This piece joins a lift's servo to its ball screw and carries the screw's thrust: 180 N rated, 500 N peak, both ways. Datum: screw axis, with z = 0 at the servo's flange below.

- Servo: 40 mm square, pilot 30 × 2.5, four M4 screws on a 32.5 square.
- Coupling: 20 mm diameter, z = 14 to 44; clamp screws at z = 19 and 39, tightened from the -y side.
- Lock nut: 18.1 across corners, z = 50 to 58.
- Two angular-contact bearings, 26 outside, z = 58 to 74, held down by a plate with four M3 screws on a 30 square.
- Column pad at y = 24.5: M4 screws come through it at x = ±16, z = 22 and 50. Two 4 mm dowels at x = 0, z = 22 and 42 stand 6.5 proud.

A carriage passes at x = -22 and a wall stands at x = 22; a cover lies at y = -39.5, and its flange reaches in to x = 17 between y = -34 and -23. Indoors, 150 a year.

Servo, bearings and column pad must keep their places to one another, so I mill one block of 6061-T6 from both ends. It is 42 mm wide, which leaves 1 mm to the carriage and to the wall.

A 30 mm bore from below takes the servo's pilot and gives the coupling room. It leaves 6 mm of wall at each side. Above it a 22 mm throat clears the lock nut and forms a 2 mm ledge under the outer rings. At 500 N the ledge bears 500/151 = 3.3 MPa.

The bearing seat is 25.98 mm for a light press and 15.7 mm deep. The 16 mm stack therefore stands 0.3 mm proud, and the plate clamps the rings rather than the block.

A window 20 × 30 mm lets a key reach both coupling screws. The pad's M4 threads pass beside the bore, and the dowel holes stop 2.5 mm short of it.

The part in CadQuery (millimetres):

```python
"""Motor mount. Holds the servo below and the screw's thrust bearings above.
Drawn where it stands in the whole machine: the brief's datum is at x = 30, y = -144, z = 222, and the axes point the same way."""

import math
import cadquery as cq

PITCH = {3: 0.5, 4: 0.7, 5: 0.8, 6: 1, 8: 1.25, 10: 1.5}
LEAD_IN = 0.5
PRESS = 0.02
DOWEL_SLIP = 4.02
COLUMN_Y = (-186, -114)
SPINE_WALL = 6
SPINE_IN = COLUMN_Y[1] - SPINE_WALL
PAD_Y = SPINE_IN + 0.5
SCREW_AT = (30, -144)
THREAD_Z = (296, 1395)
SERVO_Z = 222
SERVO_PILOT = 30
MOUNT_X, MOUNT_BACK = (9, 51), -166
MOUNT_DOWELS = [(SCREW_AT[0], z) for z in (244, 264)]
THRUST_D = 26
THRUST_W = 8
COUPLING_Z = (236, 266)
THRUST_Z = THREAD_Z[0] - 2 * THRUST_W
THRUST_SEAT = THRUST_D - PRESS
RETAINER_NIP = 0.3  # the rings stand so much out of their seat, and the retainer clamps them
KEY_WINDOW_FLOOR = SCREW_AT[1] - 9


def tapped(places, m, depth):
    """Blind threads; the tap drill goes three pitches deeper."""
    core, floor = (m - PITCH[m]) / 2, depth + 3 * PITCH[m]
    tool = (
        cq.Workplane("XZ")
        .polyline([
            (0, 0),
            (m / 2, 0),
            (m / 2, depth),
            (core, depth),
            (core, floor),
            (0, floor + core * math.tan(math.radians(20))),
        ])
        .close()
        .revolve(360, (0, 0), (0, 1))
        .val()
    )
    return places.eachpoint(lambda loc: tool.moved(loc), True)


top = THREAD_Z[0] - RETAINER_NIP

mount = (
    cq.Workplane("XY", origin=(MOUNT_X[0], MOUNT_BACK, SERVO_Z))
    .box(MOUNT_X[1] - MOUNT_X[0], PAD_Y - MOUNT_BACK, top - SERVO_Z, centered=False)
    .edges("|Z")
    .fillet(2)
)

# servo pilot, shoulder and thrust bearing seat
bore = (
    cq.Workplane("XZ", origin=(*SCREW_AT, 0))
    .polyline([
        (0, SERVO_Z),
        (SERVO_PILOT / 2 + LEAD_IN, SERVO_Z),
        (SERVO_PILOT / 2, SERVO_Z + LEAD_IN),
        (SERVO_PILOT / 2, THRUST_Z - 8),
        (11, THRUST_Z - 8),
        (11, THRUST_Z),
        (THRUST_SEAT / 2, THRUST_Z),
        (THRUST_SEAT / 2, top - LEAD_IN),
        (THRUST_SEAT / 2 + LEAD_IN, top),
        (0, top),
    ])
    .close()
    .revolve(360, (0, 0), (0, 1))
)
mount = mount.cut(bore)

# a key reaches the coupling here
key_window = (
    cq.Workplane("XZ", origin=(SCREW_AT[0], MOUNT_BACK, sum(COUPLING_Z) / 2))
    .rect(20, COUPLING_Z[1] - COUPLING_Z[0])
    .extrude(MOUNT_BACK - KEY_WINDOW_FLOOR)
    .edges("|Y")
    .fillet(5)
)
mount = mount.cut(key_window)

servo_screws = cq.Workplane("XY", origin=(*SCREW_AT, SERVO_Z)).rarray(32.5, 32.5, 2, 2)
retainer_screws = cq.Workplane("YX", origin=(*SCREW_AT, top)).rarray(30, 30, 2, 2)
mount_screws = cq.Workplane("XZ", origin=(SCREW_AT[0], PAD_Y, 258)).rarray(32, 28, 2, 2)
mount = (
    mount.cut(tapped(servo_screws, 4, 9))
    .cut(tapped(retainer_screws, 3, 7))
    .cut(tapped(mount_screws, 4, 8))
)

dowels = (
    cq.Workplane("XZ", origin=(0, PAD_Y, 0))
    .pushPoints(MOUNT_DOWELS)
    .circle(DOWEL_SLIP / 2)
    .extrude(7)
)
mount = mount.cut(dowels)

result = mount
```
